- Job: the boom between hinge and motor on a folding drone arm.
- Datum: the tube's inner end. The root fitting's shoulder is at 0 and the motor mount's shoulder at 330 mm.
- Both fittings plug 38 mm into the tube and will be shaped to its bore. Their cross screws, 2.2 mm, sit at mid-height at 16, 31, 300 and 324 mm.
- The rotor lifts with 25 N at 371 mm. The motor should rise less than 1 mm.
- Two 3.4 mm power leads and a 2 mm signal pair run inside.
- The tube's inner end turns between the hinge bracket's cheeks, which stand 16.4 mm apart.
- When folded, the arm swings into a notch 17 mm wide in the hub plate.
- It hangs in the rotor's wash, outdoors.
- 80 a year.

The cheeks allow 16.4 mm of width and the notch 17 mm, but neither limits the height, so a tall, flat-sided section suits: 16 × 32 mm, with 1 mm walls and 6.5 mm corners. It also shows the wash its narrow side.

- Stress: 25 N × 371 mm / 590 mm³ = 16 MPa, far below yield for 6063-T6.
- Rise at the motor: 25 × 371³ / (3 × 69,000 × 9,430) = 0.65 mm. A round 16 × 1 tube would also pass the notch, but would give 4.6 mm.

Stiffness therefore sets the section. The tube weighs about 73 g.

It is sawn to 330 mm from drawn stock, drilled through both walls in a jig and anodised. The 2.4 mm holes lie at mid-height, where bending stress is nil, so the screws cost no strength. The 14 × 30 mm bore leaves room for the leads beside one another.

The part in CadQuery (millimetres):

```python
"""Arm tube."""

import cadquery as cq

TUBE_W, TUBE_H, TUBE_R, TUBE_WALL = 16, 32, 6.5, 1
TUBE_L = 330
ROOT_SCREWS, TIP_SCREWS = (16, 31), (6, 30)  # from the tube's ends
TUBE_HOLE_D = 2.4
TUBE_HOLES = (*ROOT_SCREWS, *[TUBE_L - x for x in TIP_SCREWS])

bore = (
    cq.Workplane("YZ")
    .rect(TUBE_W - 2 * TUBE_WALL, TUBE_H - 2 * TUBE_WALL)
    .extrude(TUBE_L)
    .edges("|X")
    .fillet(TUBE_R - TUBE_WALL)
)
holes = (
    cq.Workplane("XZ")
    .pushPoints([(x, 0) for x in TUBE_HOLES])
    .circle(TUBE_HOLE_D / 2)
    .extrude(TUBE_W, both=True)
)
tube = (
    cq.Workplane("YZ")
    .rect(TUBE_W, TUBE_H)
    .extrude(TUBE_L)
    .edges("|X")
    .fillet(TUBE_R)
    .cut(bore)
    .cut(holes)
)

result = tube
```
